Design the beam that ties two corner blocks together across the frame of a farm drone; 240 are needed a year. Measured from the beam's middle, the blocks' seats hold a beam 30 mm wide and 80 mm high from 85 to 133 mm on each side, with M5 screws from above and below at 97 and 123 mm. The seats are drafted and only 79.4 mm high at their tightest, so the beam's ends must be 79.2 mm high. On top, an electronics box is screwed down with M5 at 45 mm each side. On the outer face a cover hoop takes M5 screws at 120 mm each side, 18 mm above and below mid-height. Motor and battery cables run inside the beam and leave through the inner face by two grommets for 30 mm holes, 29 mm each side at mid-height. At full thrust the beam bends upward with up to 340 N m. It is exposed to rain and fertiliser dust.

Cables inside and bending in one plane ask for a tall hollow section, the same along its whole length, so I extrude it in 6061-T6 and saw it to 266 mm.

The side walls are 1.6 mm, too thin for an M5 thread. Rather than fit inserts, I let the extrusion thicken to 5.6 mm in lands along the top, the bottom and the two lines of hoop screws. Every screw is then tapped straight into the wall, and a jig drills them all.

The weakest place is at the screws 97 mm out, where top and bottom are both drilled. About 7,400 mm³ is left there: 340 N m gives some 46 MPa, against 240.

An extruded face is not true enough for a close seat, so 0.4 mm is milled off top and bottom at each end, over the 48 mm that enter the block and 1 mm more. The cable holes lie at mid-height, where they cost little strength. The beam is anodised against the dust.

The part in OpenSCAD (millimetres):

```openscad
// Cross beam.

$fn = 96;

EPS = 0.01;
BOTH = [1, -1];

BEAM_W = 30;
BEAM_H = 80;
BEAM_WALL = 1.6;
BEAM_EDGE = 2.2;
BEAM_LAND = 5.6;
SKIM = 0.4;  // milled off top and bottom where the beam sits in a seat
CROSS_MOUTH = 85;
BEAM_SEAT = 48;
CROSS_SCREWS = [97, 123];
HOOP_SCREWS = [[120, 18], [120, -18]];
BOX_SCREWS = [45, -45];
BOX_PORT = 30;
BOX_PORTS = [29, -29];
BEAM_TOP = BEAM_H / 2;

function four(x, y) = [[x, y], [-x, y], [-x, -y], [x, -y]];

function turn(p, angle) = [
    p.x * cos(angle) - p.y * sin(angle),
    p.x * sin(angle) + p.y * cos(angle)
];

// Where an extrusion's wall, which faces that way, thickens for tapped holes.
function screw_land(angle, face, wall, land, aside = 0) = [
    for (p = [[wall, -5], [land, -4.2], [land, 4.2], [wall, 5]])
        turn([face - p[0], aside + p[1]], angle)
];

module beam_hollow() {
    c = four(BEAM_W / 2 - BEAM_WALL, BEAM_TOP - BEAM_EDGE);
    polygon(concat(
        [c[0]],
        screw_land(90, BEAM_TOP, BEAM_WALL, BEAM_LAND),
        [c[1]],
        [for (h = HOOP_SCREWS)
            each screw_land(180, BEAM_W / 2, BEAM_WALL, BEAM_LAND, -h[1])],
        [c[2]],
        screw_land(270, BEAM_TOP, BEAM_WALL, BEAM_LAND),
        [c[3]]
    ));
}

// A hole centred on the face it opens, as deep as a screw land.
module bore(d) {
    cylinder(d = d, h = 2 * (BEAM_LAND + EPS), center = true);
}

module beam(half) {
    difference() {
        rotate([90, 0, 90])
            linear_extrude(2 * half, center = true)
                square([BEAM_W, BEAM_H], center = true);

        rotate([90, 0, 90])
            linear_extrude(2 * (half + EPS), center = true)
                beam_hollow();

        for (side = [0, 1], end = [0, 1])
            mirror([end, 0, 0])
                mirror([0, 0, side])
                    translate([half - BEAM_SEAT - 1, -BEAM_W, BEAM_TOP - SKIM])
                        cube([BEAM_SEAT + 1 + EPS, 2 * BEAM_W, BEAM_TOP]);
    }
}

module cross_beam_holes() {
    for (s = BOTH, t = BOTH, x = CROSS_SCREWS)
        translate([s * x, 0, t * BEAM_TOP])
            bore(5);

    for (x = BOX_SCREWS)
        translate([x, 0, BEAM_TOP])
            bore(5);

    for (s = BOTH, h = HOOP_SCREWS)
        translate([s * h[0], -BEAM_W / 2, h[1]])
            rotate([90, 0, 0])
                bore(5);

    for (x = BOX_PORTS)
        translate([x, BEAM_W / 2, 0])
            rotate([90, 0, 0])
                bore(BOX_PORT);
}

module cross_beam() {
    difference() {
        beam(CROSS_MOUTH + BEAM_SEAT);
        cross_beam_holes();
    }
}

cross_beam();
```
